The rear half of a camera head's weather housing closes over motors and a circuit board and carries a satellite antenna; 100 a year. From the crossing of pan and tilt axes (mm, x back, z up), the motors reach x 99 at z -47 to -5, and leads reach z 44 up to x 45; the front half meets it at x 0 across a 1 mm foam joint; side frames, 8 mm thick and reaching back to x 28, with outer faces at y ±57 and tops at z 48.9 offer M3 threads at x 12.5, z -52.5 and, upward, at x 12.5, y ±52.5; 40 mm bosses on the tilt axis and a 58 mm neck below z -58 pass through with 2 mm round them for foam. The antenna's post has a 41 mm flange with four M4 screws on a 31 mm circle at x 21, and may be pushed with 60 N 92 mm above the roof.

A closed box with thin walls, sloped faces and ribs inside would take long to mill and can't be folded tight. I cast it in A356 from wax, which holds 3 mm walls and needs no draft.

It is 120.4 mm wide, which leaves 0.2 mm at each side frame. A wax casting strays by about 0.5 mm over this width, more than the 0.4 mm of play in all, and powder coat takes some of that too, so a shell left as cast could jam on the frames. The side walls, and the roof above the frames, are therefore cast 1 mm thicker inside from the joint to x 29, milled to 114.4 mm between the walls and to z 49 under the roof, and masked from the coat. The roof lies at z 52, its inside just above the frames, and slopes down from x 66, behind the tall leads, to the rear wall at x 108.

The push gives 60 x 92 = 5.5 N m, at worst 5,520 / 31 = 178 N on one antenna screw. A thread in 3 mm of cast aluminium would be short, so two ribs under the roof double it to 6 mm.

Outside edges are rounded to 5. The shell screws are countersunk from outside, and powder coat protects the casting.

CAD program (FreeCAD, mm):

```python
"""Rear shell."""

import math
import FreeCAD as App
import Part
from FreeCAD import Vector

SIDES = (-1, 1)  # left, right
UP = Vector(0, 0, 1)
AFT = Vector(1, 0, 0)
RIGHT = Vector(0, 1, 0)
CLEAR = {3: 3.4, 4: 4.5, 5: 5.5, 6: 6.6, 8: 9}  # clearance holes
SHELL_W, SHELL_WALL, SHELL_EDGE = 120.4, 3, 5  # 0.2 clear of each side frame
SHELL_SIDE = [(-47, -48), (-33, -62), (92, -62), (108, -48), (108, 14), (66, 52), (-47, 52)]
SHELL_SCREW_X, ROOF_SCREW_Y = 12.5, 52.5  # in the roof and low in the sides, where a driver reaches them
SHELL_GAP = 1
RING_GAP = 2
SHELL_SEAM = (11, 1, 0.5)  # the line round the rear shell: height, width, depth
YOKE_Z = -58
NECK_D = 58
CHEEK_L = 56
CHEEK_BOSS = 40
CHEEK_JOINT_Z = -52.5
ANTENNA_X = 21
ANTENNA_PCD = 31
ROOF_Z = SHELL_SIDE[-1][1]


def ring(diameter, count, start=45):
    turns = [math.radians(start + 360 * k / count) for k in range(count)]
    return [(diameter / 2 * math.cos(a), diameter / 2 * math.sin(a)) for a in turns]


def face(points):
    return Part.Face(Part.makePolygon(points + points[:1]))


def bore(point, way, diameter, depth, sink=0):
    """The room that a hole takes: it runs down from its place, against way, with a 90 degree countersink of that diameter."""
    r = diameter / 2
    down = way * -1
    if not sink:
        return Part.makeCylinder(r, depth, point, down)
    head = sink / 2 - r
    cone = Part.makeCone(sink / 2, r, head, point, down)
    return cone.fuse(Part.makeCylinder(r, depth - head, point + down * head, down))


def sink(d):
    """Countersink for an ISO 10642 head."""
    return 2.24 * d + 0.1


def shell_body(wall=0):
    """The head's middle housing as one solid, or the room inside it."""
    y = SHELL_W / 2 - wall
    profile = face([Vector(x, -y, z) for x, z in SHELL_SIDE])
    if wall:
        profile = profile.makeOffset2D(-wall, join=2)
    body = profile.extrude(RIGHT * (2 * y))
    return body.makeFillet(SHELL_EDGE - wall, body.Edges)


def shell_seam():
    """The room of the shallow line round the rear shell."""
    z, width, depth = SHELL_SEAM
    seam = Part.makeBox(100, 2 * SHELL_W, width, Vector(CHEEK_L / 2, -SHELL_W, z - width / 2))
    return seam.cut(shell_body(depth))


def antenna_ribs():
    """Two ribs take the antenna post's screws."""
    width, height, length = 12, 6, 75
    top = ROOF_Z - SHELL_WALL + height / 2
    narrow = width / 2 - height / math.tan(math.radians(70))
    ribs = []
    for _, y in ring(ANTENNA_PCD, 4)[1:3]:
        profile = face([
            Vector(0, y - width / 2, top),
            Vector(0, y - narrow, top - height),
            Vector(0, y + narrow, top - height),
            Vector(0, y + width / 2, top),
        ])
        ribs.append(profile.extrude(AFT * length))
    return ribs


def shell_screws():
    """Places of the screws, each with the way it faces."""
    sides = [(Vector(SHELL_SCREW_X, s * SHELL_W / 2, CHEEK_JOINT_Z), RIGHT * s) for s in SIDES]
    roof = [(Vector(SHELL_SCREW_X, s * ROOF_SCREW_Y, ROOF_Z), UP) for s in SIDES]
    return sides + roof


# the room inside leaves the ribs standing under the roof
room = shell_body(SHELL_WALL).cut(antenna_ribs())
shell = shell_body().cut(room)
shell = shell.cut(shell_seam())

# the front and rear halves part in the plane of both axes
rear = Part.makeBox(SHELL_W, 2 * SHELL_W, 2 * SHELL_W, Vector(SHELL_GAP / 2, -SHELL_W, -SHELL_W))
shell = shell.common(rear)
shell = shell.cut(bore(Vector(0, SHELL_W, 0), RIGHT, CHEEK_BOSS + 2 * RING_GAP, 2 * SHELL_W))
shell = shell.cut(bore(Vector(0, 0, YOKE_Z), UP, NECK_D + 2 * RING_GAP, 10))

for point, way in shell_screws():
    shell = shell.cut(bore(point, way, CLEAR[3], SHELL_WALL, sink=sink(3)))
for x, y in ring(ANTENNA_PCD, 4):
    shell = shell.cut(bore(Vector(ANTENNA_X + x, y, ROOF_Z), UP, 4, 7))

result = shell.removeSplitter()
Part.show(result)
```
